On each sprung wheel of an indoor robot, a compression spring pushes upward against a fixed seat on top of an upright guide tube. Taking the tube's top as zero, the spring's upper end lies at the same height; the spring is 32 mm outside, of 4 mm wire, and presses with 475 N at rest and 665 N at most, while the tube is 12 mm outside with a 9 mm bore, and an M8 screw with a 13 mm head runs down through it and holds everything. The seat has to keep the spring centred round the tube, and 100 are wanted a year.

A round part with steps on one axis is a lathe job, from S235 bar, zinc plated.

The flange is 34 mm across, 1 mm past the spring all round, and 3 mm thick. Under it a spigot of 23.2 mm reaches 8 mm into the coil, whose inside is 24 mm, so 0.4 mm is left on each side; a 1 mm chamfer helps it in. The spigot is bored 12.2 mm and drops over the tube, so one piece centres both.

The flange stands directly on the tube's end round a 9 mm screw hole. The screw's clamping force thus goes straight into the tube and not through the spring. The spigot also stiffens the flange, which overhangs it only from 11.6 mm radius outward: 665 N at 14 mm radius bend it there to about 15 MPa. The weakest section is the 3 mm floor of the bore, by which the screw's head holds the seat down. At 6.1 mm radius the same force has a lever of 7.9 mm and, without counting the spigot's stiffness as a ring, bends the floor to about 91 MPa, well below the 235 MPa at which S235 yields.

The part in FreeCAD (millimetres):

```python
"""Spring seat."""

import math
import FreeCAD as App
import Part
from FreeCAD import Vector

SPRING_D = 32
SPRING_WIRE = 4
SPRING_SEAT = (3, 8)
SLEEVE_D = 12
CLEAR = {2.5: 2.9, 3: 3.4, 4: 4.5, 5: 5.5, 6: 6.6, 8: 9, 10: 11, 12: 13.5}


def chamfered(points):
    """A lathe profile (r, z); a third number chamfers that corner."""
    out = []
    for before, p, after in zip(points[-1:] + points[:-1], points, points[1:] + points[:1]):
        if len(p) == 2:
            out.append(p)
            continue
        for q in (before, after):
            f = p[2] / math.dist(p[:2], q[:2])
            out.append((p[0] + (q[0] - p[0]) * f, p[1] + (q[1] - p[1]) * f))
    return out


def section(points):
    corners = [Vector(r, 0, z) for r, z in chamfered(points)]
    return Part.Face(Part.makePolygon(corners + corners[:1]))


def turned(points):
    return section(points).revolve(Vector(0, 0, 0), Vector(0, 0, 1), 360)


def spring_seat_profile():
    """It stands on the sleeve, and centres the spring's upper end."""
    (t, long), spigot, bore = SPRING_SEAT, SPRING_D / 2 - SPRING_WIRE - 0.4, SLEEVE_D / 2 + 0.1
    return [(CLEAR[8] / 2, 0), (bore, 0), (bore, -long, 0.5), (spigot, -long, 1), (spigot, 0), (SPRING_D / 2 + 1, 0, 0.3), (SPRING_D / 2 + 1, t, 0.3), (CLEAR[8] / 2, t)]


def make_spring_seat():
    return turned(spring_seat_profile())


result = make_spring_seat()
Part.show(result)
```
